Beside the soldering iron, a small nozzle guides the solder wire to the tip. It sits on a clamp block, and that block needs a support it can slide on for height setting.

The support hangs from the underside of the iron's holder, parallel to the iron and 13.9 mm from its axis. The holder can take it up to 8 mm deep, beside a 20.1 mm bore. The clamp block is 10 mm high; its middle sits 70 mm below the holder, and a set screw fixes it. The iron's barrel alongside is up to 15 mm in diameter and leads to a tip at 450 °C.

If the wire jams, the feeder can push the block sideways with about 25 N. The nozzle must return to its place afterwards. 300 a year.

A straight round rod lets the clamp block slide and turn while it is being set, so there is no reason for any other shape.

Room limits the diameter. At 4 mm there are 4.4 mm of air to the iron's barrel and about 1.9 mm of metal between the rod's hole and the holder's bore.

That thin rod then decides the material. A jam gives 25 N × 70 mm = 1,750 N·mm; the section modulus is 6.3 mm³, so the stress is about 280 MPa. Soft stainless bar would stay bent. Toughened 42CrMo4 yields well above that, and springs back after about 1 mm of deflection.

The rod is 83 mm long: 8 mm pressed into the holder and 75 mm free, which ends flush with the block's lower face. It is cut from toughened bar, ground for the press fit, and blackened. Small chamfers at both ends help it into the holder and the block.

The part in CadQuery (millimetres):

```python
"""Nozzle rod."""

import cadquery as cq

NOZZLE_ROD_D = 4
NOZZLE_ROD_L = 83


def pin(d, length, lead=0.3):
    return cq.Workplane("XY").circle(d / 2).extrude(length).faces("|Z").edges().chamfer(lead)


result = pin(NOZZLE_ROD_D, NOZZLE_ROD_L)
```
